It links two guide blocks, a gantry column and a tie beam. Datum: rail's centre line (x = 0, outward), midway between the blocks (y = 0, rearward), at the blocks' seats (z = 0).
- Blocks above, at y = ±105: M5 threads, 6 deep, spaced 32 across and 36 along.
- Column above, over x 105 to 268, y -70 to 107: M10 threads at x 133 and 245, y -50 and 60; 6 mm dowels at those x, y 5. A 64 cable hole at (190, -20) and two 22 wide tool slots, x 130 to 160 between end centres, at y 35 and 85, continue through.
- Tie beam below: M10 screws at x -15 and 35, y ±65.
- Chain bracket below: M5 screws at x 175 and 205, y 55.
- A shield's edge hangs at z 4, x 98.
- Legs come to y = ±230; keep 100 clear.

Load: 1.4 kN down at x 145. One piece for both hands; 300 yearly.

Everything above sits on one plane and a shield passes 4 mm over it, so a flat plate does the job. I cut it by laser from S235 and weld nothing to it, so no weld heat can warp it. Both faces are skimmed to 19 mm. A flat plate turned over also serves the other side.

It is 260 mm long at the rail, which keeps the 100 mm to the legs, and narrows to 190 mm under the column. There the tool slots and the cable hole leave 111 mm of steel at the weakest line, x 165. Even with the full 1.4 kN x 145 mm on that line, the stress is about 30 MPa, which is low for S235.

Thickness also suits the screws. An M5 x 25 on a 1 mm washer enters the block by 5 mm and stays off the floor of its 6 mm thread. The tie beam's M10 threads go right through the plate. The dowels are pressed in here and slide into the column.

The part in CadQuery (millimetres):

```python
"""Saddle. The origin is at x 105, y 110, z -9.5 from the brief's datum, halfway through the plate; the axes point the same way."""

import cadquery as cq

SIDES = (-1, 1)
CLEARANCE = {3: 3.4, 4: 4.5, 5: 5.5, 6: 6.6, 8: 9, 10: 11, 12: 13.5}
PIN_D, DOWEL_PRESS = 6, 0.03  # ISO 2338
Y_RANGE = (-660, 540)
FRAME_W = 1260
FRAME_L = 1820
TUBE = 80
LEG_X = (FRAME_W - TUBE) / 2
MID_Y = FRAME_L / 2
HAND_GAP = 100
BLOCK_HOLES_ALONG, BLOCK_HOLES_ACROSS = 36, 32
GUIDE_Y, Y_BLOCK_PITCH = MID_Y - sum(Y_RANGE) / 2, 210
SADDLE_T = 19
SADDLE_IN, SADDLE_FOOT, SADDLE_FRONT = 555, 640, 890
SADDLE_ENDS = (TUBE + HAND_GAP - Y_RANGE[0], FRAME_L - TUBE - HAND_GAP - Y_RANGE[1])
TIE_X = 600
TIE_BOLTS = (50, 130)
COLUMN_X = 695
COLUMN_Y = 1080
COLUMN_W = 165
SOLE_AT = (84, -105)
SOLE_BOLTS = (112, 110)
CORE_D = 100
CORE_Y = COLUMN_Y - CORE_D / 2
BEAM_BOLT_X = 735
BEAM_BOLTS = (30, 50)
CHAIN_TONGUE = 30
CHAIN_HOLES = 30
Y_CHAIN_X = -780
Y_CHAIN_ENDS = (980, 1040)
RISER_Y = 950
LOOM_HOLE = 64


def row(count, pitch):
    return [(k - (count - 1) / 2) * pitch for k in range(count)]


def four(dx, dy, x=0, y=0):
    return [(x + i * dx / 2, y + j * dy / 2) for i in SIDES for j in SIDES]


RISER_AT = (-Y_CHAIN_X - COLUMN_X, RISER_Y - COLUMN_Y)
SADDLE_SCREWS = [p for y in row(2, Y_BLOCK_PITCH) for p in four(BLOCK_HOLES_ACROSS, BLOCK_HOLES_ALONG, LEG_X - COLUMN_X, GUIDE_Y + y - COLUMN_Y)]
SADDLE_BOLTS = four(*SOLE_BOLTS, *SOLE_AT)
SOLE_PIN_POINTS = [(SOLE_AT[0] + x, SOLE_AT[1]) for x in row(2, SOLE_BOLTS[0])]
SADDLE_TIE_TAPS = four(*TIE_BOLTS, TIE_X - COLUMN_X, GUIDE_Y - COLUMN_Y)
SADDLE_CHAIN_TAPS = [(RISER_AT[0] + x, Y_CHAIN_ENDS[1] - CHAIN_TONGUE / 2 - COLUMN_Y) for x in row(2, CHAIN_HOLES)]

front, rear = SADDLE_ENDS
corners = [(SADDLE_IN, front), (SADDLE_FOOT, front), (COLUMN_X - 15, SADDLE_FRONT), (COLUMN_X + COLUMN_W, SADDLE_FRONT),
           (COLUMN_X + COLUMN_W, COLUMN_Y), (COLUMN_X - 15, COLUMN_Y), (SADDLE_FOOT, rear), (SADDLE_IN, rear)]
saddle = (
    cq.Workplane("XY")
    .polyline([(x - COLUMN_X, y - COLUMN_Y) for x, y in corners])
    .close()
    .extrude(SADDLE_T / 2, both=True)
)

# a long driver reaches the beam bolts through these
saddle = (
    saddle.faces(">Z").workplane(origin=(0, 0, 0))
    .pushPoints([(BEAM_BOLT_X - COLUMN_X, CORE_Y - COLUMN_Y + y) for y in row(2, BEAM_BOLTS[1])])
    .slot2D(BEAM_BOLTS[0] + 22, 22)
    .cutThruAll()
)

for points, diameter in (
    ([RISER_AT], LOOM_HOLE),
    (SADDLE_SCREWS, CLEARANCE[5]),
    (SADDLE_BOLTS, CLEARANCE[10]),
    (SOLE_PIN_POINTS, PIN_D - DOWEL_PRESS),
    (SADDLE_TIE_TAPS, 10),
    (SADDLE_CHAIN_TAPS, 5),
):
    saddle = saddle.faces(">Z").workplane(origin=(0, 0, 0)).pushPoints(points).hole(diameter)

result = saddle
```
